This piece carries a servo motor on its gear case and holds the shaft's locating bearing. Datum: the mounting face and the shaft's axis, x sideways and y up.

- Gear case: face 108 mm square, no overhang; 110 mm bore for a j6 pilot; M8 screws on a 130 mm circle at the corners, put in from behind.
- Stator housing: face 9 mm behind the datum, bore 94 mm and 10 mm deep; M5 threads at (45, 27.5), (-27.5, 45), (-45, -27.5), (27.5, -45); a 4 mm dowel stands out 4 mm at (27.5, 45).
- Ball bearing 62 × 16, starting 9.5 mm behind the datum; shaft seal 55 × 7 in front of it.
- Windings start 29.5 mm behind the datum.
- Peak loads: 2,670 N radial at the bearing, 340 N thrust both ways, 53 N m.
- Up to 110 °C, IP65, grease in front.
- 5,000 a year.

Ribs, bosses and a hollow back suit a casting, and 5,000 a year pays for a metal die, so I choose gravity die-cast A356 with turned fits. The 108 mm sides cut four flats on the 110 mm pilot; the arcs between them centre it.

The bearing is pressed in by 0.03 mm. Aluminium outgrows the steel ring by that much after 0.03 / (62 × 9.5e-6) = 51 K, so the press cannot hold it when hot. I end the seat 0.15 mm short of the ring and put four M3 threads round it, so that a plate can clamp the ring against its shoulder.

A 4.5 mm web with eight ribs joins the bearing boss to the rim. The M5 heads sink 0.5 mm below the mounting face, and their counterbores break the pilot ring in four places, which I accept. A 93.95 mm spigot with an O-ring groove centres and seals the housing.

The part in build123d (millimetres):

```python
"""Front flange."""

import functools
import math
from build123d import *

FLANGE, FLANGE_T, FLANGE_R, FLANGE_EDGE = 108, 9, 6, 0.6
PILOT_D, PILOT_H = 110, 3.5  # IEC 60072 FF130, j6; the flange's sides cut four flats on it
PILOT_INNER = 102
BOLT_CIRCLE, BOLT_D = 130, 9  # IEC 60072 FF130, for M8
SPOT_D, SPOT_DEEP = 13.5, 0.3  # spot faces under the mounting bolts
RECESS_Z, WEB_Z = -0.5, -5  # both faces of the cast web
BOSS_D = 72  # bearing boss
RIB, FLANGE_RIBS = 3, 8
SEAL_D, SEAL_W, SEAL_LIP_D = 55, 7, 52  # DIN 3760 30 x 55 x 7 and the lip behind it
SEAL_BACK = RECESS_Z - SEAL_W
FRONT_BORE = 94
TIE_A, TIE_B = 45, 27.5  # places of the M5 screws into the stator housing
FRONT_TIES = [(-TIE_A, -TIE_B), (-TIE_B, TIE_A), (TIE_A, TIE_B), (TIE_B, -TIE_A)]
TIE_CLEAR = 5.5
SINK_D = 9.5
FRONT_SEAT = -5.5
DOWEL_L = 10
DOWEL_CLEAR = 4.2
DOWEL_DEEP = 6
FRONT_DOWEL = (TIE_B, TIE_A)
SPIGOT_H = 9
SPIGOT_WALL = 3
SPIGOT_PLAY = 0.05
GROOVE_AT = 2.5
GROOVE_W = 2
GROOVE_DEEP = 1.2
LEAD_IN = 0.5
SMALL_D = 3
SMALL_DRILL = 2.5
STOCK = 1
CAST_DRAFT, CAST_R = 1.5, 1.5
FRONT_BEARING, FRONT_BEARING_Z = (30, 62, 16, 40, 52), -9.5  # 6206, locating
FRONT_BEARING_BACK = FRONT_BEARING_Z - FRONT_BEARING[2]
SEAT_GRIP = 0.03
RETAINER_CIRCLE, RETAINER_LUG, RETAINER_THREAD, RETAINER_HOLE = 71, 7.5, 8, 9.5  # the four screws of the plate that clamps the bearing
BOSS_END = FRONT_BEARING_BACK + 0.15  # the ring stands proud even at its least width
DOWN = (Align.CENTER, Align.CENTER, Align.MAX)


def polar(radius, angle):
    return radius * math.cos(math.radians(angle)), radius * math.sin(math.radians(angle))


def tan(angle):
    return math.tan(math.radians(angle))


def outline(corners, plane=Plane.XY):
    """A sketch through corners; a third number rounds that corner."""
    with BuildSketch(plane) as sketch:
        with BuildLine():
            Polyline(*[corner[:2] for corner in corners], close=True)
        make_face()
        for corner in corners:
            if len(corner) == 3:
                fillet(sketch.vertices().sort_by_distance(corner[:2])[0], corner[2])
    return sketch.sketch


def half_section(corners):
    """Corners as (radius, z), to revolve about z."""
    return outline(corners, Plane.XZ)


def circles(places, diameter, z):
    with BuildSketch(Plane.XY.offset(z)) as sketch:
        with Locations(*places):
            Circle(diameter / 2)
    return sketch.sketch


def tapped_hole(diameter, drill, thread, depth):
    """A blind thread or reamed seat with the drill's point, down from z = 0."""
    with BuildPart() as hole:
        point = depth + drill / 2 / tan(70)
        revolve(half_section([(0, 0), (diameter / 2, 0), (diameter / 2, -thread), (drill / 2, -thread), (drill / 2, -depth), (0, -point)]), Axis.Z)
    return hole.part


def dowel_hole(diameter, depth):
    """A drilled blind hole, down from z = 0."""
    with BuildPart() as hole:
        revolve(half_section([(0, 0), (diameter / 2, 0), (diameter / 2, -depth), (0, -depth - diameter / 2 / tan(70))]), Axis.Z)
    return hole.part


def rim_at(part, z):
    """The outer edges of the largest flat face at that z."""
    return part.faces().filter_by(Plane.XY).filter_by_position(Axis.Z, z - 0.01, z + 0.01).sort_by(SortBy.AREA)[-1].outer_wire().edges()


def spigot_profile(bore, face, way, length):
    """A spigot from its root on the joint face to its tip, with the groove for an O-ring."""
    r, floor = (bore - SPIGOT_PLAY) / 2, bore / 2 - GROOVE_DEEP
    near, far = GROOVE_AT - GROOVE_W / 2, GROOVE_AT + GROOVE_W / 2
    steps = [(r, 0), (r, near), (floor, near), (floor, far), (r, far), (r, length - LEAD_IN), (r - LEAD_IN, length)]
    return [(x, face + way * z) for x, z in steps]


def joint_cut(bore, face, way, length):
    """What the lathe takes from a joint face and its spigot."""
    tip, past = face + way * length, face + way * (length + 2)
    inside = bore / 2 - SPIGOT_WALL - 1
    return half_section([(FLANGE, face), *spigot_profile(bore, face, way, length), (inside, tip), (inside, past), (FLANGE, past)])


FLANGE_PARTING = -FLANGE_T - STOCK
BOLTS = [polar(BOLT_CIRCLE / 2, a) for a in (45, 135, 225, 315)]
RETAINER_SCREWS = [polar(RETAINER_CIRCLE / 2, a) for a in (0, 90, 180, 270)]
DOWEL_OUT = DOWEL_L - DOWEL_DEEP


@functools.cache
def flange_casting():
    slope = tan(CAST_DRAFT)
    top, tip, end = PILOT_H + STOCK, -FLANGE_T - SPIGOT_H - STOCK, BOSS_END - STOCK
    pilot, spigot, wall = PILOT_D / 2 + STOCK, FRONT_BORE / 2 + STOCK, FRONT_BORE / 2 - SPIGOT_WALL
    seal, lip, seat = SEAL_D / 2 - STOCK, SEAL_LIP_D / 2 - STOCK, FRONT_BEARING[1] / 2 - STOCK
    with BuildPart() as casting:
        revolve(half_section([
            (FLANGE, FLANGE_PARTING), (FLANGE, STOCK), (pilot + 0.2, STOCK, CAST_R), (pilot, top),
            (PILOT_INNER / 2, top), (PILOT_INNER / 2 - 0.8, RECESS_Z, CAST_R),
            (seal, RECESS_Z), (seal - 0.4, SEAL_BACK + STOCK), (lip, SEAL_BACK + STOCK), (lip - 0.2, FRONT_BEARING_Z - STOCK),
            (seat - 16 * slope, FRONT_BEARING_Z - STOCK, CAST_R), (seat, end),
            (BOSS_D / 2, end), (BOSS_D / 2 + 21 * slope, WEB_Z, CAST_R),
            (wall - 0.5, WEB_Z, CAST_R), (wall, tip), (spigot, tip), (spigot + 0.2, FLANGE_PARTING)]), Axis.Z)
        with BuildSketch(Plane.XY.offset(FLANGE_PARTING)):
            RectangleRounded(FLANGE, FLANGE, FLANGE_R)
        with BuildSketch(Plane.XY.offset(top + 1)):
            RectangleRounded(FLANGE - 0.5, FLANGE - 0.5, FLANGE_R - 0.25)
        sides = loft(ruled=True, mode=Mode.PRIVATE)
        add(sides + Pos(0, 0, FLANGE_PARTING) * Cylinder(spigot + 1, 30, align=DOWN, mode=Mode.PRIVATE), mode=Mode.INTERSECT)
        with BuildSketch(Plane.XY.offset(WEB_Z + 1)):
            with PolarLocations((BOSS_D / 2 + wall) / 2, FLANGE_RIBS):
                Rectangle(wall - BOSS_D / 2 + 3, RIB + 0.5)
        extrude(amount=-8, taper=2 * CAST_DRAFT)
        extrude(circles(RETAINER_SCREWS, RETAINER_LUG + 1, WEB_Z + 1), amount=end - WEB_Z - 1, taper=CAST_DRAFT)
    return casting.part


seal, lip, seat = SEAL_D / 2, SEAL_LIP_D / 2, (FRONT_BEARING[1] - SEAT_GRIP) / 2
with BuildPart() as flange:
    add(flange_casting())
    # face and pilot
    revolve(half_section([(FLANGE, 0), (PILOT_D / 2, 0), (PILOT_D / 2, PILOT_H - LEAD_IN), (PILOT_D / 2 - LEAD_IN, PILOT_H),
                          (PILOT_INNER / 2 - 2, PILOT_H), (PILOT_INNER / 2 - 2, 10), (FLANGE, 10)]), Axis.Z, mode=Mode.SUBTRACT)
    revolve(joint_cut(FRONT_BORE, -FLANGE_T, -1, SPIGOT_H), Axis.Z, mode=Mode.SUBTRACT)
    chamfer(rim_at(flange.part, -FLANGE_T), FLANGE_EDGE)
    # seal seat, bearing seat and the end of the boss
    revolve(half_section([
        (0, 1), (seal + LEAD_IN, 1), (seal + LEAD_IN, RECESS_Z), (seal, RECESS_Z - LEAD_IN), (seal, SEAL_BACK), (lip, SEAL_BACK),
        (lip, FRONT_BEARING_Z), (seat, FRONT_BEARING_Z), (seat, BOSS_END + LEAD_IN), (seat + LEAD_IN, BOSS_END),
        (BOSS_D, BOSS_END), (BOSS_D, BOSS_END - 2), (0, BOSS_END - 2)]), Axis.Z, mode=Mode.SUBTRACT)
    with Locations(*[(*at, BOSS_END) for at in RETAINER_SCREWS]):
        add(tapped_hole(SMALL_D, SMALL_DRILL, RETAINER_THREAD, RETAINER_HOLE), rotation=(180, 0, 0), mode=Mode.SUBTRACT)
    extrude(circles(BOLTS, SPOT_D, -FLANGE_T), amount=SPOT_DEEP, mode=Mode.SUBTRACT)
    with Locations(Plane.XY.offset(SPOT_DEEP - FLANGE_T).reverse()):
        with Locations(*BOLTS):
            CounterSinkHole(BOLT_D / 2, BOLT_D / 2 + LEAD_IN, FLANGE_T + 1, 90)
    extrude(circles(FRONT_TIES, SINK_D, FRONT_SEAT), amount=10, mode=Mode.SUBTRACT)
    extrude(circles(FRONT_TIES, TIE_CLEAR, FRONT_SEAT), amount=-5, mode=Mode.SUBTRACT)
    with Locations((*FRONT_DOWEL, -FLANGE_T)):
        add(dowel_hole(DOWEL_CLEAR, DOWEL_OUT + 0.5), rotation=(180, 0, 0), mode=Mode.SUBTRACT)

result = flange.part
```
